When a small survey boat buries its bow at full speed, water presses on the hull with 10 kPa. This frame holds the thin plastic skin there, with neighbouring frames 120 mm behind and 140 mm ahead. Take the deck's top on the centreline as datum: the deck's underside is 4 mm down; the hull's inner side is 145 mm out at 5 mm down, leans in 7° below and closes in 6° forward. The bottom rises 12° each way from a keel 330 mm down, which climbs 14° forward. The keel is rounded to 56 mm inside and the chine to 9 mm. Bilge water has to run aft, and an arm must reach past. 24 are needed a year.

Here the hull tapers, and that decides the edge. A square-cut 6 mm plate would touch the bottom along its fore edge only and gape by 1.5 mm at its aft edge. So I cut the blank from ASA sheet with 0.5 mm to spare and bevel it on the router, along the planes of both sides and both halves of the bottom. The glue line is then even through the thickness.

The rib is open at the top for the arm, with 30 mm deep sides and a 50 mm floor. It carries 130 mm of skin: 10 kPa gives 1.3 N/mm, and over 304 mm of side 1.3 × 304² / 8 / 900 mm³ = 17 MPa.

The 14 mm radius drain hole at the keel also removes the sharp point of the V, which would foul the rounded keel within 12 mm of the centreline. The outer corners are rounded to 25 mm and stay clear of the chine.

The model, in FreeCAD:

```python
"""Second bow rib, laid flat. The solid's origin is the datum, at the rib's fore face; its x points to starboard, its y up and its z aft.
As arguments of the functions, y is the place forward from the stern and z the height from the datum."""

import math
import FreeCAD as App
import Part
from FreeCAD import Vector

SIDES = (-1, 1)  # port, starboard


def sin(a):
    return math.sin(math.radians(a))


def cos(a):
    return math.cos(math.radians(a))


def tan(a):
    return math.tan(math.radians(a))


WALL = 4
BODY_AFT, BODY_FORE = 600, 1840  # the parallel body
HULL_HALF, HULL_RUN_R, HULL_ENTRY_R, FLARE = 158, 11000, 1500, 7
SEAT, BOND, GLUE_LINE = 0.05, 0.2, 1  # adhesive where a piece seats on a plate, where it seats on the skin, and where it takes up the forming tolerance
SHEER = -5
KEEL = -420
KEEL_FORE = 1320
DEADRISE = 12
FOREFOOT_R = 2800
RIB_T, RIB_DEPTH, RIB_FLOOR, RIB_R, LIMBER_R, LIMBER_Z = 6, 30, 50, 25, 14, 4
BOW_RIB_YS = {"First bow rib": 1880, "Second bow rib": 2000, "Third bow rib": 2140, "Fourth bow rib": 2280}  # closer, for the 10 kPa of a bow that is buried at 3.6 m/s
BEVEL_STOCK = 0.5  # the bow ribs' edges are bevelled to the skin, for an even glue line


def prism(points):
    outline = Part.makePolygon([Vector(x, z, 0) for x, z in points + points[:1]])
    return Part.Face(outline).extrude(Vector(0, 0, RIB_T))


def upright_edges(solid):
    return [e for e in solid.Edges if e.BoundBox.ZLength > RIB_T / 2]


def trapezoid(shape, r):
    (top, high), (bottom, low) = shape
    solid = prism([(-bottom, low), (bottom, low), (top, high), (-top, high)])
    return solid.makeFillet(r, upright_edges(solid))


def fall(along, r, gap):
    """How far a line gap off the skin lies inside a straight side or keel, along past the start of its arc."""
    return r - math.sqrt((r - WALL - gap) ** 2 - max(0, along) ** 2)


def half_room(y, z, gap=GLUE_LINE):
    inside = max(fall(BODY_AFT - y, HULL_RUN_R, gap), fall(y - BODY_FORE, HULL_ENTRY_R, gap))
    return HULL_HALF - inside / cos(FLARE) + (z - SHEER) * tan(FLARE)


def keel_at(y):
    return KEEL + fall(y - KEEL_FORE, FOREFOOT_R, BOND if y < KEEL_FORE else SEAT) / cos(DEADRISE)  # on the forefoot, a plate's fore edge seats first


def window(y, top, depth):
    return trapezoid([(half_room(y, z) - depth, z) for z in (top, keel_at(y) + RIB_FLOOR)], RIB_R)


def bow_rib_blank(y):
    """It is cut to the hull's section at its aft face, with stock for the bevels."""
    aft, top = y - RIB_T / 2, -WALL - SEAT
    keel, side = keel_at(aft) - BEVEL_STOCK, lambda z: half_room(aft, z) + BEVEL_STOCK
    chine = side(keel) / (1 - tan(FLARE) * tan(DEADRISE))
    chine_z = keel + chine * tan(DEADRISE)
    half = [(chine, chine_z), (side(top), top)]
    blank = prism([(0, keel), *half, *[(-x, z) for x, z in half[::-1]]])
    blank = blank.makeFillet(RIB_R, [e for e in upright_edges(blank) if abs(e.CenterOfMass.y - chine_z) < 0.01])
    centre = Vector(0, keel_at(y) + LIMBER_Z, 0)
    limber = Part.makeCylinder(LIMBER_R, RIB_T, centre)  # limber hole
    limber.rotate(centre, Vector(0, 0, 1), -90)  # its seam points down, clear of the rib
    return blank.cut(limber).cut(window(y, 2 * RIB_R, RIB_DEPTH))


def bow_bevels(y):
    """The planes of the skin at a bow rib, each as a point and a normal, facing out: port side, both halves of the bottom, starboard side."""
    faces = ((y - RIB_T / 2, RIB_T), (y + RIB_T / 2, 0))
    port, starboard = ([Vector(s * half_room(at, 0), 0, z) for at, z in faces] for s in SIDES)
    keel = [Vector(0, keel_at(at), z) for at, z in faces]
    edges = ((port, FLARE - 90), (keel, -DEADRISE), (keel, DEADRISE), (starboard, 90 - FLARE))
    return [(aft, (fore - aft).cross(Vector(cos(heading), sin(heading), 0))) for (aft, fore), heading in edges]


y = BOW_RIB_YS["Second bow rib"]

result = bow_rib_blank(y)
for point, normal in bow_bevels(y):
    result = result.cut(Part.makeCylinder(1000, 100, point, normal))  # a disc wider than the rib takes all outside the plane

Part.show(result)
```
